All cables of an underwater vehicle enter its dry electronics housing through one end. Design that end cap. It also carries the electronics, which come out with it.

Datum: the housing's end face, on its axis.
- The housing has a smooth sealing bore of 220 mm and is 270 mm across outside. Eight M8 threads lie at 123 mm radius, at 22.5 degrees and every 45.
- Nine bulkhead units with M20 × 1.5 threads go through the cap. The largest plug is 36 mm across and is locked by hand.
- Inside, a rack hangs on two M6 screws, 25 mm each side of the axis and 30 mm below it. A sliding shoe carries its far end. An M5 earth screw is needed inside too.

Sea water at 200 m outside, 2.0 MPa; air inside. A leak loses the vehicle. Four a year.

The sea pushes the cap against the housing with 2.0 × π × 110² = 76 kN, so the screws only hold it on deck. The work is in sealing and in the weakened plate.

- **Making:** turned from 6061, then drilled and hard anodised. The film insulates, so the M5 thread and its terminal's seat are masked, and so are the seats of the M8 screw heads, which carry the earth on to the housing.
- **Seal:** a 219.7 mm spigot, 22 mm long, carries two O-ring grooves, so one damaged ring does not flood the housing. The 213.6 mm groove floors squeeze a 4 mm cord by 20 per cent.
- **Plate:** a 22 mm flange behind the spigot makes 44 mm in all. Supported at 122 mm radius, it sees 1.24 × 2.0 × (122/44)² = 19 MPa. The ports leave 62 per cent of the metal on their circle, which raises that to about 31 MPa.
- **Ports:** nine on a 76 mm radius stand 52 mm apart, so even two 36 mm plugs leave 16 mm for fingers.
- **Inside:** the M6 and M5 threads are blind, so none is a leak path.

The model, in OpenSCAD:

```openscad
// Electronics cap. Its origin is on the inner face; a bonded cap has an earth screw outside too.

$fn = 96;
eps = 0.01;

CLEAR_M8 = 9;
PITCH_M5 = 0.8;
PITCH_M6 = 1;
SEAT_PLAY = 0.3;

EARTH_TAP = 11;
CAN_D = 240;
CAN_T = 10;
COLLAR_D = 270;
CAP_T = 22;
CAP_SPIGOT = 22;
CAP_GROOVES = [4, 13];
GROOVE_W = 5;
CAP_SCREWS_R = 123;
CAP_PORTS_R = 76;
PORT_D = 20;
TRAY_SCREWS = [[-25, -30], [25, -30]];
TRAY_TAP = 12;
EARTH_X = 95;
lead = 1;

bore_d = CAN_D - 2 * CAN_T;
spigot_r = (bore_d - SEAT_PLAY) / 2;
groove_r = (bore_d - 6.4) / 2;
collar_r = COLLAR_D / 2;
height = CAP_SPIGOT + CAP_T;

// Evenly spaced places on a pitch circle.
module around(r, count, start = 0) {
    for (k = [0 : count - 1])
        rotate([0, 0, start + 360 * k / count])
            translate([r, 0, 0])
                children();
}

// Blind tapped hole, up from the inner face: the thread at its major diameter, and the tap drill three pitches deeper.
module tap(d, depth, pitch) {
    core = (d - pitch) / 2;
    end = depth + 3 * pitch;
    rotate_extrude()
        polygon([
            [0, -eps], [d / 2, -eps], [d / 2, depth], [core, depth],
            [core, end], [0, end + core / tan(59)]
        ]);
}

// The turned piece, with a lead-in at the spigot's mouth and at both edges of the collar.
module body() {
    rotate_extrude($fn = 360)
        polygon(concat(
            [[0, 0], [spigot_r - lead, 0], [spigot_r, lead]],
            [for (z = CAP_GROOVES)
                each [[spigot_r, z], [groove_r, z],
                      [groove_r, z + GROOVE_W], [spigot_r, z + GROOVE_W]]],
            [
                [spigot_r, CAP_SPIGOT],
                [collar_r - lead, CAP_SPIGOT],
                [collar_r, CAP_SPIGOT + lead],
                [collar_r, height - lead],
                [collar_r - lead, height],
                [0, height]
            ]
        ));
}

difference() {
    body();

    around(CAP_SCREWS_R, 8, 22.5)
        translate([0, 0, CAP_SPIGOT - 1])
            cylinder(d = CLEAR_M8, h = CAP_T + 2);

    around(CAP_PORTS_R, 9, 20)
        translate([0, 0, -1])
            cylinder(d = PORT_D, h = height + 2);

    for (spot = TRAY_SCREWS)
        translate(spot)
            tap(6, TRAY_TAP, PITCH_M6);

    translate([EARTH_X, 0, 0])
        tap(5, EARTH_TAP, PITCH_M5);
}
```
